- Ties the two sides of a small wooden horse together in mid-body, so that they can neither spread nor close.
- The sides are 2.5 mm thick and stand 37.6 mm apart, inside to inside.
- Each has an upright slot, 2.8 mm wide and 15.5 mm high, in line with the other.
- It goes in from one side, with both sides already standing. A child fits it by hand, without glue or tools, and it must not work loose.
- A moving cylinder comes up to 11 mm below the slots' lower edges.
- Overall width of the horse: 65 mm at most.
- Load: handling only. Indoors.
- 20,000 a year.

A strip that slides through both slots and then hooks down needs no other fastener. I laser-cut it from 2.5 mm plywood, which leaves 0.3 mm of play in the 2.8 mm slots. At 15 mm high it passes their 15.5 mm.

Two notches in the lower edge, 40.1 mm apart between centres, drop over the sides. They are 2.4 mm wide for the 2.5 mm sheet, so they grip, and their walls hold the sides both ways. They are 4.5 mm deep, which leaves over 6 mm to the cylinder below.

About 4 mm of wood remains outside each notch as a hook, for a length of 50.6 mm. The lower corners and notch mouths have 0.4 mm chamfers, so the strip finds its place before it has to be pressed.

The model, in build123d:

```python
"""Cross plate."""

from build123d import *

T = 2.5  # basswood model plywood
TIGHT = 0.1  # interference of a tab in its slot, set with a slot gauge for each batch of sheet
SLOT = T - TIGHT
LEAD_IN = 0.4  # chamfer on tabs and hooks
PLAY = 0.2  # along the front shaft, between a side plate and the collar outside it
FRONT_SHAFT = 50
COLLAR_L = 3.5
SIDE_Y = FRONT_SHAFT / 2 - COLLAR_L - PLAY - T  # inner face of a side plate; outer collars, pressed flush with their shaft's ends, leave it free
CROSS_H = 15
CROSS_DROP, CROSS_HOOK = 4.5, 4

with BuildPart() as plate:
    with BuildSketch() as outline:
        Rectangle(2 * (SIDE_Y + T + CROSS_HOOK), CROSS_H, align=(Align.CENTER, Align.MIN))
        with GridLocations(2 * SIDE_Y + T, 0, 2, 1):
            Rectangle(SLOT, CROSS_DROP, align=(Align.CENTER, Align.MIN), mode=Mode.SUBTRACT)  # hooks
        chamfer(outline.vertices().group_by(Axis.Y)[0], LEAD_IN)
    extrude(amount=T)

result = plate.part
```
